This shaft passes the drive from a gearbox's second stage to its output gear. Datum: inner face of the side plate, z into the gearbox.

- Bearings 6 × 19 × 6, with inner rings at z = −6 to 0 and 27 to 33.
- Output gear: 82 teeth, module 0.8, 20 degrees, axis 39.6 mm away, teeth from z = 1.5 to 13.5.
- A 110-tooth wheel, 6 mm wide with a 9 mm bore, rides on the shaft. It must stay between the output gear and another wheel that starts at z = 21.5.
- That other wheel is 42 mm across, on an axis 31.75 mm away, up to z = 25.5.

The output gear takes up to 30 N m for five seconds, which is 915 N at the teeth and about 6.2 N m in this shaft. The shaft turns at 907 rpm, both ways, in grease. Make 500 a year.

Centre distance and module leave 2 × 39.6/0.8 − 82 = 17 teeth for the pinion. With a root only 11.6 mm across, a separate pinion would have little metal round its bore, so I cut the teeth on the shaft itself.

They run from z = 1 to 14.5, past the output gear at both ends. At 915 N the root sees 915/(12 × 0.8 × 0.30) = 318 MPa, which calls for case-hardened 16MnCr5.

The wheel's seat is ground to 9.025 mm for a press fit with retaining compound. The wheel goes on until it meets the pinion's end face, which sets it at z = 14.5 to 20.5, 1 mm clear of both neighbours. The same 9 mm diameter gives each bearing its shoulder. The journals are ground to 6.006 mm. The lower one carries about 740 N at 3 mm from its shoulder, or 105 MPa. The shaft is turned and hobbed before hardening, and the seats are ground last.

The model, in CadQuery:

```python
"""Slow shaft."""

import math
import cadquery as cq


def polar(radius, degrees):
    return radius * math.cos(math.radians(degrees)), radius * math.sin(math.radians(degrees))


SLOW_BEARING = (6, 19, 6)
JOURNAL_PRESS = 0.006
PINION_TEETH = 17
COARSE = 0.8
BACKLASH = 0.04
SLOW_WHEEL_BORE = 9
SPUR_PRESS = 0.025
SLOW_TEETH_Z = (1, 14.5)
CASE_BOSS_Z = 27


def turned(profile):
    """A body of revolution about Z from its (radius, z) outline."""
    return cq.Workplane("XZ").polyline(profile).close().revolve(360, (0, 0), (0, 1))


def gear_outline(plane, module, teeth):
    """Involute teeth of 20 degrees, one of them on +X."""
    pitch = module * teeth / 2
    base, tip, root = pitch * math.cos(math.radians(20)), pitch + module, pitch - 1.25 * module
    involute = lambda r: math.tan(math.acos(base / r)) - math.acos(base / r)
    half = lambda r: math.degrees((math.pi * module / 2 - BACKLASH) / (2 * pitch) + involute(pitch) - involute(max(r, base)))
    at = lambda r, side, k: polar(r, 360 * k / teeth + side * half(r))
    outline = plane.moveTo(*at(root, 1, -1))
    for k in range(teeth):
        outline = (
            outline.lineTo(*at(root, -1, k))
            .lineTo(*at(base, -1, k))
            .threePointArc(at(pitch, -1, k), at(tip, -1, k))
            .lineTo(*at(tip, 1, k))
            .threePointArc(at(pitch, 1, k), at(base, 1, k))
            .lineTo(*at(root, 1, k))
        )
    return outline.close()


def pinion_shaft_ends(bearing_size, wheel_bore):
    """The outline of a pinion shaft's lower and upper end, each from its tip to the wheel's seat."""
    journal, seat, width = (bearing_size[0] + JOURNAL_PRESS) / 2, (wheel_bore + SPUR_PRESS) / 2, bearing_size[2]
    lower = [(journal - 0.3, -width), (journal, 0.3 - width), (journal, 0), (seat - 0.3, 0), (seat, 0.3)]
    return lower, [(r, CASE_BOSS_Z - z) for r, z in lower]


module = COARSE
teeth_z = SLOW_TEETH_Z
bearing_size = SLOW_BEARING
wheel_bore = SLOW_WHEEL_BORE

lower, upper = pinion_shaft_ends(bearing_size, wheel_bore)
shaft = turned([(0, lower[0][1]), *lower, *upper[::-1], (0, upper[0][1])])
pinion = gear_outline(cq.Workplane("XY", origin=(0, 0, teeth_z[0])), module, PINION_TEETH).extrude(teeth_z[1] - teeth_z[0])

result = shaft.union(pinion)
```
